An ion mirror slows ions and sends them back with a stack of ring electrodes, each at its own voltage. Please design the electrode that repeats through the stack.

All radii are from the mirror's axis.

- Ions use the area within 68 mm radius.
- Ceramic sleeves 28 mm long and 8 mm in diameter separate the electrodes. They sit at radius 85 mm, at 0°, 120° and 240°, on M4 rods of PEEK, which insulate.
- A circuit board stands upright at 180° and feeds every electrode. It is 1.6 mm thick, its near face is at 95.1 mm, and it has one 2.2 mm plated hole per electrode.
- The surrounding tube is earthed and has a radius of 105 mm inside. The stack's supply reaches 10 kV, divided into eleven equal steps.
- The electrodes carry the stack's weight and that of a liner tube, 150 mm in diameter and about 2 kg, which stands on top of it, in high vacuum.
- Ten go into each instrument: 1,500 a year.

Each electrode is a flat ring laser-cut from 1 mm stainless 316. The sleeves set the spacing and carry the weight straight down, so thicker sheet would add only mass.

The bore is 140 mm, which clears the ions' 68 mm radius by 2 mm. The outside is 190 mm. That leaves 10 mm to the earthed tube, or 6.8 mm at the tab, and the ring nearest the supply's end stands at 10 kV × 10 / 11 = 9.1 kV, so the narrower gap sees about 1.3 kV/mm.

The ring is 25 mm wide, so a sleeve at 85 mm radius keeps 11 mm back from the bore and out of the ions' way. Three 4.3 mm holes pass the rods.

A tab in the same sheet replaces a wire. It is 1.6 mm wide and reaches 3.2 mm past the rim, through the board and 1.5 mm beyond it for solder. Its diagonal is 1.9 mm, so it enters the 2.2 mm hole. Solder doesn't wet bare 316 with the rosin flux used on boards, so after cutting, the tab's full 3.2 mm is plated with a nickel strike, about 3 µm of nickel and a flash of gold. That adds less than 0.01 mm to the diagonal, so the tab still enters the hole. The rest of the ring stays bare.

The part in CadQuery (millimetres):

```python
"""Mirror ring."""

import cadquery as cq

ELECTRODE = 1
MIRROR_R = 95
LINER_D = 150

# Plated with nickel and gold from the rim to its tip, so that solder wets it
tab = (
    cq.Workplane("XY", origin=(-MIRROR_R - 3.2, 0, 0))
    .box(4.2, 1.6, ELECTRODE, centered=(False, True, False))
)

result = (
    cq.Workplane("XY")
    .circle(MIRROR_R)
    .extrude(ELECTRODE)
    .union(tab)
    .faces(">Z")
    .workplane(origin=(0, 0, 0))
    .polarArray(85, 0, 360, 3)
    .hole(4.3)
    .faces(">Z")
    .workplane(origin=(0, 0, 0))
    .hole(LINER_D - 10)
)
```
